The piece closes each end of a transport robot's frame and holds the feet of its goods cage. 100 a year; one design for both ends.

Datum: centre plane x, floor z, and y outward from the frame's end.
- Two cage posts, 19.05 mm tube, stand at x ±277, y 19 and end at z 150. Each brings up to 60 N·m.
- Foot plates and deck lie on top at z 200, held by M6 screws at x ±105 and ±215, y 19.
- The frame's walls, 3 mm thick, end at x ±143.5 with tabs 12 mm high at z 175.
- At the front, a mast 82.6 × 25.4 mm stands against the piece from y 3. Four M6 screws hold it at x ±14, z 164.5 and 183. It sways with the cage, so its foot must be able to give.
- Leads pass 25 mm holes at x ±165, z 175. Two couplers need M3 threads at x ±95 and ±115, z 181. One finished lead rises at x -85, y 24.
- Room: z 148 to 200, y up to 40, x ±298, inside covers whose corners are rounded to 33 mm. At x ±133 to ±198, cover brackets stand from y 37. Between x -120 and 120, at z 176 to 196, a light stands from y 33; its two studs, at x ±113 and z 186, reach in to y 27.
- The frame's end plate, from y 0 to 3 and x ±172 wide, is welded to the piece from below. It reaches z 151.2, so the lower bend needs an outside radius of at least 7 mm.

The posts need support at two heights, and a channel gives both from one sheet. I laser it from 3 mm S355 and bend it to 50 mm high and 590 long, with flanges reaching y 35. Each post passes a 19.5 mm bore in both flanges, about 47 mm apart, so 60 N·m becomes a pair of 1.3 kN forces in the plane of the flanges, where sheet is stiff. The bores are drilled after bending, so that they line up, and the upper ones are countersunk to 21.5 mm to catch the post.

The upper flange has a gap 170 mm wide, which also takes 8 mm off the web. The mast stands there on plain web, which can flex as the cage sways. The M6 screws get clinch nuts, as 3 mm is thin for their thread. The single lead lies in a 16 mm keyhole with a 6 mm slit to the flange's edge, so it goes in with its plug on. Slots take the walls' tabs and locate the beam for welding. Both ends get every hole, so there is one piece to stock.

CAD program (CadQuery, mm):

```python
"""End beam. A channel whose two flanges are the sockets of the cage posts; the mast stands in the gap of the upper one, where the web gives as the cage sways.

y counts from the robot's middle: the frame's end, y 0 in the brief, lies at 378 here."""

import cadquery as cq

FRAME_T = 3.04
FRAME_R = 4
CLINCH = {3: (4.2, 6.3, 1.5), 5: (6.4, 8.7, 2), 6: (8.7, 11, 4)}  # hole, body and height of self-clinching nuts
FRAME_TOP = 200
GAP_Z1 = 146
TUB_X = 145
TUB_Y = 378
TAB_PLAY = 0.2
BEAM_TAB = 12
WAY_X = 165
WAY_D = 25
BEAM_Z, BEAM_X, BEAM_Y = GAP_Z1 + 4, 295, 413
BEAM_MID, KEYHOLE, KEYHOLE_SLIT = (BEAM_Z + FRAME_TOP) / 2, (85, 402), 6
COUPLER_X = 105
COUPLER_Z = 168
COUPLER_SCREWS = [(-10, 13), (10, 13)]
SILL_SCREWS_X = (-215, -105, 105, 215)
GROMMET_D = 16
POST_X = 277
POST_Y = 397
POST_HOLE = 19.5
SOCKET_MOUTH = 21.5
MAST_GAP, MAST_GAP_Z, NUT_EDGE = 170, FRAME_TOP - 8, 9  # the gap in a beam's upper flange, and from its edge to an M6 clinch nut
MAST_FOOT_X, MAST_FOOT_Z = 14, (BEAM_MID - 10.5, MAST_GAP_Z - NUT_EDGE)
MAST_FOOT = [(sx * MAST_FOOT_X, z) for sx in (-1, 1) for z in MAST_FOOT_Z]


def block(y, z0, z1, radius):
    """A block along the beam, from y outwards, with its two long edges at y rounded."""
    return (
        cq.Workplane("XY", origin=(0, y, z0))
        .box(2 * BEAM_X, BEAM_Y - TUB_Y, z1 - z0, centered=(True, False, False))
        .edges("|X and <Y")
        .fillet(radius)
    )


def across_y(y):
    """The upright plane at y, with x to the right and z up."""
    return cq.Workplane("XZ", origin=(0, y, 0))


beam = (
    block(TUB_Y, BEAM_Z, FRAME_TOP, FRAME_R + FRAME_T)
    .cut(block(TUB_Y + FRAME_T, BEAM_Z + FRAME_T, FRAME_TOP - FRAME_T, FRAME_R))
    .edges("|Z and >Y")
    .fillet(24)
)

mast_gap = (
    across_y(POST_Y)
    .moveTo(0, (MAST_GAP_Z + FRAME_TOP + 20) / 2)
    .rect(MAST_GAP, FRAME_TOP + 20 - MAST_GAP_Z)
    .extrude(30, both=True)
    .edges("|Y")
    .fillet(0.8)
)
beam = beam.cut(mast_gap)

top = cq.Workplane("XY", origin=(0, 0, FRAME_TOP))
beam = (
    beam.copyWorkplane(top)
    .pushPoints([(side * POST_X, POST_Y) for side in (-1, 1)])
    .cskHole(POST_HOLE, SOCKET_MOUTH, 90)
    .copyWorkplane(top)
    .pushPoints([(x, POST_Y) for x in SILL_SCREWS_X])
    .hole(CLINCH[6][0], FRAME_T)
)

web = across_y(TUB_Y)
beam = (
    beam.copyWorkplane(web)
    .pushPoints([(side * WAY_X, BEAM_MID) for side in (-1, 1)])
    .hole(WAY_D, FRAME_T)
    .copyWorkplane(web)
    .pushPoints(MAST_FOOT)
    .hole(CLINCH[6][0], FRAME_T)
    .copyWorkplane(web)
    .pushPoints([(side * COUPLER_X + x, COUPLER_Z + z) for side in (-1, 1) for x, z in COUPLER_SCREWS])
    .hole(3, FRAME_T)
)

keyhole = (  # the finished lead is laid in through the slit
    cq.Workplane("XY", origin=(-KEYHOLE[0], KEYHOLE[1], BEAM_Z))
    .circle(GROMMET_D / 2)
    .extrude(FRAME_T)
    .moveTo(0, GROMMET_D / 2)
    .rect(KEYHOLE_SLIT, GROMMET_D)
    .extrude(FRAME_T)
)
tab_slots = (
    across_y(TUB_Y)
    .pushPoints([(side * (TUB_X - FRAME_T / 2), BEAM_MID) for side in (-1, 1)])
    .rect(FRAME_T + TAB_PLAY, BEAM_TAB + TAB_PLAY)
    .extrude(FRAME_T, both=True)
)

result = beam.cut(keyhole).cut(tab_slots)
```
